A padded belt holds a patient's trunk upright against the back pad of a walking trainer. This part lies behind the belt and spreads the clamping force, so that the screws cannot tear through the padding.

- Four M6 screws pass from behind, 38 mm each side of the centre and 40 mm above and below it.
- Behind, a steel sleeve round each screw, 10 mm outside and 6.4 mm inside, bears on this part.
- In front, a threaded plate 150 × 108 mm inside the belt takes the screws.
- The belt is 4 mm thick and 122 mm high, and flat for 184 mm across the back. Keep within that area.
- The patient's weight is carried elsewhere.
- Sweat and disinfectant reach it.
- Quantity: 100 a year.

This is a flat clamping plate, so I cut it by laser from 3 mm 5052-H32 sheet, which stands sweat without a coating. Tumbling takes the burrs off, so the edges do not fray the belt.

It has the same 150 × 108 mm outline as the plate inside the belt, so the padding is gripped between matching edges. The outline leaves 7 mm of belt above and below and stays on the flat part. Its corners have a 10 mm radius.

The four holes are 6.6 mm. The sleeves bear on solid metal round them, which foam or fabric could not take. A window of 110 × 52 mm removes about a third of the weight. It leaves a frame 28 mm high above and below, with the holes midway between its edges, and 20 mm wide at the sides.

The part in build123d (millimetres):

```python
"""Belt backing."""

import math
from build123d import *

BELT_BOLTS = [(x, z) for x in (-38, 38) for z in (-40, 40)]
BELT_BACKING_T = 3
CLEAR = {3: 3.4, 4: 4.5, 5: 5.5, 6: 6.6, 8: 9, 10: 11}
CUT = Mode.SUBTRACT
XY = Plane.XY


def sin(angle):
    return math.sin(math.radians(angle))


def cos(angle):
    return math.cos(math.radians(angle))


def box(x0, x1, y0, y1, r=0):
    return [(x0, y0, r), (x1, y0, r), (x1, y1, r), (x0, y1, r)]


def outline(points):
    """The face inside the corners (x, y) or (x, y, radius)."""
    corners, edges = [], []
    for before, point, after in zip([points[-1], *points], points, [*points[1:], points[0]]):
        at, r = Vector(*point[:2]), point[2] if len(point) > 2 else 0
        a, b = (Vector(*before[:2]) - at).normalized(), (Vector(*after[:2]) - at).normalized()
        half = a.get_angle(b) / 2
        reach = r * cos(half) / sin(half)
        corners.append((at + a * reach, at + (a + b).normalized() * (r / sin(half) - r) if r else None, at + b * reach))
    for (start, middle, end), following in zip(corners, [*corners[1:], corners[0]]):
        if middle is not None:
            edges.append(Edge.make_three_point_arc(start, middle, end))
        if (following[0] - end).length > 1e-6:
            edges.append(Edge.make_line(end, following[0]))
    face = Face(Wire(edges))
    return face if face.normal_at().Z > 0 else -face


def disc(d, x=0, y=0):
    return Face(Wire.make_circle(d / 2, Plane((x, y, 0))))


def prism(points, low, high, plane=XY, mode=Mode.ADD):
    return extrude(outline(points).moved(plane.offset(low).location), high - low, dir=plane.z_dir, mode=mode)


def boss(d, low, high, spots=((0, 0),), plane=XY, mode=Mode.ADD):
    low, high = sorted((low, high))
    return extrude([disc(d, *spot).moved(plane.offset(low).location) for spot in spots], high - low, dir=plane.z_dir, mode=mode)


def drill(d, low, high, spots=((0, 0),), plane=XY):
    boss(d, low, high, spots, plane, CUT)


def belt_plate_shape():
    return box(-75, 75, -54, 54, 10)


def belt_window():
    return box(-55, 55, -26, 26, 12)


points = belt_plate_shape()
t = BELT_BACKING_T
holes = [(CLEAR[6], BELT_BOLTS)]
windows = [belt_window()]

with BuildPart() as part:
    prism(points, 0, t)
    for d, spots in holes:
        drill(d, 0, t, spots)
    for window in windows:
        prism(window, 0, t, mode=CUT)

result = part.part
```
